Under a kitchen grinder, 0.9 m of flat cord, 7.2 x 3.6 mm, has to wind up out of sight, and this piece holds it there. It fixes to a deck 2 mm thick whose underside is 24 mm above the worktop, through four windows spaced at 90 degrees round the centre, each 6.1 mm wide and 2.5 mm long radially, with its outer edge at 18.35 mm radius; the nearest walls round it stand 33.2 mm from the centre, and nothing may touch the worktop. It is fitted once by hand from below without tools, carries only the pull of winding, and is needed 300,000 times a year.

Winding loads are small, so the cap is one moulding in flame-retardant ABS that snaps in.

Its flange lies 7.5 mm above the worktop. That leaves 14.5 mm up to the deck, room for two turns of the 7.2 mm cord side by side. The hub is 39 mm across, and three layers of two turns take 0.94 m. The flange reaches 28.5 mm at the sides and rear, which leaves 4.7 mm to the nearest wall for a cord 3.6 mm thick. The price is that the third layer stands 1.8 mm past it there.

Four hooks, 6 mm wide, stand in gaps of the hub, clear of the cord. To pass the deck each bends about 0.6 mm over 16.5 mm, a strain of 1.5 x 1.6 x 0.6 / 16.5² = 0.5%, which ABS takes easily. Openings in the flange under the barbs let the mould form them without slides.

CAD program (CadQuery, mm):

```python
"""Base cap. Flange and hub of the cord spool"""

import cadquery as cq
from math import acos, asin, atan2, cos, hypot, pi, sin

WALL, DRAFT, BARB, SNAP_PLAY = 2, 0.5, 0.6, 0.25  # of the mouldings
REAR_R, FLANK_R, CORNER_R, FRONT_R, FRONT = 42.5, 61, 13.5, 63.6, 45.5
FLANK_X, FRONT_Y = REAR_R - FLANK_R, FRONT_R - FRONT
SPAN, TO_FLANK, TO_FRONT = hypot(FLANK_X, FRONT_Y), FLANK_R - CORNER_R, FRONT_R - CORNER_R
FLANK_ANGLE = acos((SPAN**2 + TO_FLANK**2 - TO_FRONT**2) / (2 * SPAN * TO_FLANK)) - atan2(FRONT_Y, -FLANK_X)
CORNER = (FLANK_X + TO_FLANK * cos(FLANK_ANGLE), -TO_FLANK * sin(FLANK_ANGLE))
FRONT_ANGLE = asin(CORNER[0] / TO_FRONT)
DECK = 26
CAP_Z, CAP_R, SPOOL_R = 7.5, 28.5, 19.5  # cord spool for three layers of two turns; the cord passes between its flange and the nearest walls
ARM_R, ARM_W, ARM_T = 18.3, 6, 1.5  # its four hooks


def on_arc(centre, radius, angle):
    """The point at this angle on an arc of the plan."""
    return centre[0] + radius * cos(angle), centre[1] + radius * sin(angle)


def outline(scale=1):
    """Plan of the body, scaled, at the foot of the cap."""
    right = [
        on_arc(CORNER, CORNER_R, FRONT_ANGLE - pi / 2),
        on_arc(CORNER, CORNER_R, (FRONT_ANGLE - pi / 2 - FLANK_ANGLE) / 2),
        on_arc(CORNER, CORNER_R, -FLANK_ANGLE),
        on_arc((FLANK_X, 0), FLANK_R, -FLANK_ANGLE / 2),
        (REAR_R, 0),
    ]
    left = [(-x, y) for x, y in reversed(right)]
    points = [(x * scale, y * scale) for x, y in [*right, (0, REAR_R), *left, (0, -FRONT), right[0]]]
    plan = cq.Workplane("XY", origin=(0, 0, CAP_Z)).moveTo(*points[0])
    for middle, end_point in zip(points[1::2], points[2::2]):
        plan = plan.threePointArc(middle, end_point)
    return plan.close()


def arm(*points):
    """A profile (r, z) across the width of a hook, with drafted sides."""
    sides = (
        cq.Workplane("XY", origin=(0, 0, CAP_Z))
        .rect(3 * ARM_R, ARM_W)
        .extrude(DECK + 3 - CAP_Z, taper=DRAFT)
    )
    return cq.Workplane("XZ").polyline(points).close().extrude(ARM_W, both=True).intersect(sides)


top, inner, end = CAP_Z + WALL, ARM_R - ARM_T, DECK - WALL - SNAP_PLAY

cap = outline(CAP_R / REAR_R).extrude(WALL).edges("%CIRCLE").fillet(0.8)

hub = (
    cq.Workplane("XZ")
    .polyline([(SPOOL_R - 1.6, top), (SPOOL_R, top), (SPOOL_R - 0.15, end), (SPOOL_R - 1.45, end)])
    .close()
    .revolve(360, (0, 0, 0), (0, 1, 0))
)
# gaps in the hub, in which the hooks stand clear of the cord
gap = (
    cq.Workplane("XY", origin=(0, 0, DECK))
    .workplane(invert=True)
    .rect(3 * SPOOL_R, ARM_W + 4.2)
    .extrude(DECK - top, taper=DRAFT)
)
hub = hub.cut(gap).cut(gap.rotate((0, 0, 0), (0, 0, 1), 90))
cap = cap.union(hub)

hook = arm(
    (inner - 0.3, top),
    (ARM_R + BARB, top),
    (ARM_R + BARB, DECK + 0.5),
    (ARM_R - 0.3, DECK + 2.5),
    (inner + 0.1, DECK + 2.5),
)
# The way up to a barb of the cap, through its flange.
barb_window = arm((ARM_R - 0.2, CAP_Z), (ARM_R + 2.4, CAP_Z), (ARM_R + BARB, DECK), (ARM_R, DECK))
for angle in (0, 90, 180, 270):
    cap = cap.union(hook.rotate((0, 0, 0), (0, 0, 1), angle))
for angle in (0, 90, 180, 270):
    cap = cap.cut(barb_window.rotate((0, 0, 0), (0, 0, 1), angle))

result = cap
```
